A small round stage platform has two steel rings, one above the other, both 30 mm wide on a mean radius of 765 mm; twelve of these pieces, one every 30°, hold them 175 mm apart. When the platform is lowered, its lower ring comes to rest on four pads, and a badly spread load could put the whole 4.3 kN of platform and performers through one piece. A thirteenth hangs from the underside of a 40 mm beam and carries a light cable clamp on a pad 40 mm high near its lower end, so 13 are needed a year.

Short posts between two rings carry thrust when the platform lands. I choose a 25 × 25 × 2 hollow section in S235. On rings 30 mm wide it stands 2.5 mm inside each edge, so a small weld stays within the rings' width.

Its area is about 177 mm², so 4.3 kN on a single post gives 24 MPa. At 175 mm long it is far too stocky to buckle.

The ends are sawn square, since both rings are flat where the posts meet them. The clamp's post needs a flat side for its pad and some length to hang down; the same cut gives both, so all thirteen come off the saw at one stop setting.

The part in build123d (millimetres):

```python
"""Centre post."""

from collections import namedtuple
from math import radians, tan
from build123d import *

Section = namedtuple("Section", "kind w h wall")
Cut = namedtuple("Cut", "section length mitre bevel holes", defaults=(0, 0, ()))  # mitres lean toward each other, bevels are parallel
SIDES = (-1, 1)
PITCH = {3: 0.5, 4: 0.7, 5: 0.8, 6: 1, 8: 1.25, 10: 1.5, 12: 1.75, 16: 2, 24: 3}  # ISO 261
TAP_RUNOUT = 3  # pitches of pilot hole under a blind thread
DRILL_POINT = 118
CORNER = 1  # inside corner radius
SHS_30 = Section("box", 30, 30, 2)
SHS_25 = Section("box", 25, 25, 2)
RHS_30_40 = Section("box", 30, 40, 2)
FLAT_60_10 = Section("rect", 60, 10, 0)
STAGE = 1110
MAIN_STROKE, CENTRE_STROKE = 2300, 1140
MAIN_TOP = STAGE + MAIN_STROKE
CENTRE_TOP = MAIN_TOP + CENTRE_STROKE
CENTRE_RUN = CENTRE_TOP - RHS_30_40.h - FLAT_60_10.h
CENTRE_LOW = 4255
FRAME_TOP = CENTRE_RUN - RHS_30_40.h
CENTRE_POST = Cut(SHS_25, FRAME_TOP - CENTRE_LOW - SHS_30.h)


def profile(section):
    kind, w, h, wall = section
    with BuildSketch() as sketch:
        if kind == "box":
            RectangleRounded(w, h, CORNER + wall)
            RectangleRounded(w - 2 * wall, h - 2 * wall, CORNER, mode=Mode.SUBTRACT)
        elif kind == "tube":
            Circle(w / 2)
            Circle(w / 2 - wall, mode=Mode.SUBTRACT)
        elif kind == "round":
            Circle(w / 2)
        elif kind == "rect":
            Rectangle(w, h)
        elif kind == "angle":
            Polygon((0, 0), (w, 0), (w, wall), (wall, wall), (wall, h), (0, h), align=None)
        else:
            Rectangle(w, h, align=(Align.CENTER, Align.MIN))
            with Locations((0, wall)):
                Rectangle(w - 2 * wall, h, align=(Align.CENTER, Align.MIN), mode=Mode.SUBTRACT)
    return sketch.sketch


def bore(hole):
    """What drill and tap take out."""
    with BuildPart() as tool:
        with BuildSketch(Plane.XZ):
            outline = [(0, 0), (hole.d / 2, 0), (hole.d / 2, hole.depth), (0, hole.depth)]
            if hole.blind:
                core, floor = (hole.d - PITCH[hole.d]) / 2, hole.depth + TAP_RUNOUT * PITCH[hole.d]
                outline[3:] = [(core, hole.depth), (core, floor), (0, floor + core / tan(radians(DRILL_POINT / 2)))]
            Polygon(*outline, align=None)
        revolve(axis=Axis.Z)
    return Plane(hole.at, z_dir=hole.along) * tool.part


cut = CENTRE_POST

with BuildPart() as member:
    extrude(Plane.YZ * profile(cut.section), cut.length / 2 + cut.section.w + cut.section.h, both=True)
    for end in SIDES:
        inward = (-end, tan(radians(cut.mitre)), end * tan(radians(cut.bevel)))
        split(bisect_by=Plane((end * cut.length / 2, 0, 0), z_dir=inward))
    for hole in cut.holes:
        add(bore(hole), mode=Mode.SUBTRACT)

result = member.part
```
